On the side of a robot's wrist, two spur gears run in grease in a housing that this part closes against dust and coolant mist; 1000 are needed a year. The housing's rim is 8 mm wide and follows two half circles of 55 mm outer radius round the gear axes, which are 87 mm apart, joined by straight sides. From each axis its M4 threads lie at 51 mm radius: four round each end, 60° apart, the outermost pair of each four square to the line between the axes. The gears' shafts end 0.7 mm below the rim, and mass at the wrist takes away from the load that the robot can carry.

With 0.7 mm between the shaft ends and the rim, nothing may stand out on the inside. A flat plate is the whole answer. It follows the rim's outline, 197 × 110 mm, and needs only laser cutting, tumbling and paint.

I take aluminium 5052 for its weight: 3 mm comes to about 0.15 kg, where steel would be 0.45 kg at the end of the arm. It also stands up to coolant if the paint is scratched.

The thickness is there for the joint. Round the ends the screws are 51 mm apart, but along the straight sides the gap is 87 mm, and the plate has to press the liquid gasket there too. The eight holes are 4.5 mm. They sit 4 mm from the edge, in the middle of the rim, which leaves 1.75 mm of metal outside them.

CAD program (build123d, mm):

```python
"""Side cover."""

import math
from typing import NamedTuple
from build123d import *

CLEAR = {3: 3.4, 4: 4.5, 5: 5.5, 6: 6.6, 8: 9, 10: 11, 12: 13.5, 16: 17.5, 20: 22}


def polar(radius, angle):
    return radius * math.cos(math.radians(angle)), radius * math.sin(math.radians(angle))


def fillets(points):
    """Each corner (x, y, radius) of an outline as the start, middle and end of its arc; a sharp corner as one point."""
    out = []
    for before, corner, after in zip([points[-1], *points[:-1]], points, [*points[1:], points[0]]):
        p = Vector(*corner[:2])
        if len(corner) < 3 or not corner[2]:
            out.append((p,))
            continue
        a, b = (Vector(*before[:2]) - p).normalized(), (Vector(*after[:2]) - p).normalized()
        half = math.acos(a.dot(b)) / 2
        leg = corner[2] / math.tan(half)
        out.append((p + a * leg, p + (a + b).normalized() * (corner[2] / math.sin(half) - corner[2]), p + b * leg))
    return out


def outline(points, at=Plane.XY):
    """A face through corners (x, y) or (x, y, radius)."""
    corners, edges = fillets(list(points)), []
    for corner, after in zip(corners, [*corners[1:], corners[0]]):
        if len(corner) == 3:
            edges.append(Edge.make_three_point_arc(*corner))
        if (corner[-1] - after[0]).length > 1e-6:
            edges.append(Edge.make_line(corner[-1], after[0]))
    return Face(Wire(edges)).moved(at.location if isinstance(at, Plane) else at)


def oblong(x0, x1, y0, y1, radius=0):
    return [(x0, y0, radius), (x1, y0, radius), (x1, y1, radius), (x0, y1, radius)]


class Sheet(NamedTuple):
    """A flat blank. holes: (x, y, d); taps: (x, y, thread); windows: outlines. The inner bend radius is one thickness."""
    t: float
    corners: list
    holes: tuple = ()
    taps: tuple = ()
    windows: tuple = ()
    bends: tuple = ()

    def allowance(self, bend):
        return math.radians(abs(bend.angle)) * self.t * (1 + K_FACTOR)

    def hinge(self, bend):
        """A frame on the bend line (x along it, y toward the flange), and the axis that the flange turns about."""
        line = Plane((*bend.a, 0), x_dir=Vector(*bend.b) - Vector(*bend.a), z_dir=(0, 0, 1))
        return line.location, line.location * Pos(0, -self.allowance(bend) / 2, 2 * self.t if bend.angle > 0 else -self.t)

    @property
    def panels(self):
        """For each panel, where its part of the flat comes to lie."""
        places = [Location()]
        for bend in self.bends:
            axis = self.hinge(bend)[1]
            places.append(places[bend.parent] * axis * Rot(bend.angle, 0, 0) * Pos(0, -self.allowance(bend), 0) * axis.inverse())
        return places


K_FACTOR = 0.38
SHEET = 3


def screw_holes(spots, size):
    return tuple((u, v, CLEAR[size]) for u, v in spots)


def shifted(spots, by):
    return tuple((u + by[0], v + by[1]) for u, v in spots)


CROSS_OUT = 87
SIDE_CASE = oblong(-55, CROSS_OUT + 55, -55, 55, 55)
SIDE_COVER_SPOTS = (*(polar(51, a) for a in (90, 150, 210, 270)), *shifted([polar(51, a) for a in (-90, -30, 30, 90)], (CROSS_OUT, 0)))
SIDE_COVER = Sheet(SHEET, SIDE_CASE, screw_holes(SIDE_COVER_SPOTS, 4))
sheet = SIDE_COVER

with BuildSketch() as blank:
    add(outline(sheet.corners))
    for x, y, d in [*sheet.holes, *sheet.taps]:
        with Locations((x, y)):
            Circle(d / 2, mode=Mode.SUBTRACT)
    for window in sheet.windows:
        add(outline(window), mode=Mode.SUBTRACT)
flats, places, far = [blank.face()], sheet.panels, 2000
with BuildPart() as part:
    for bend in sheet.bends:
        (line, axis), half, width = sheet.hinge(bend), sheet.allowance(bend) / 2, math.dist(bend.a, bend.b)
        flats.append((flats[bend.parent] - outline(oblong(-far, far, -far, half), line)).face())
        flats[bend.parent] = (flats[bend.parent] - outline(oblong(-far, far, -half, far), line)).face()
        edge = outline(oblong(0, width, 0, sheet.t), line * Pos(0, -half, 0) * Rot(90, 0, 0))
        turn = Axis(axis.position, Plane(axis).x_dir * math.copysign(1, bend.angle))
        add(Solid.revolve(edge, abs(bend.angle), turn).moved(places[bend.parent]))
    add([Solid.extrude(flat, (0, 0, sheet.t)).moved(place) for flat, place in zip(flats, places)])

result = part.part
```
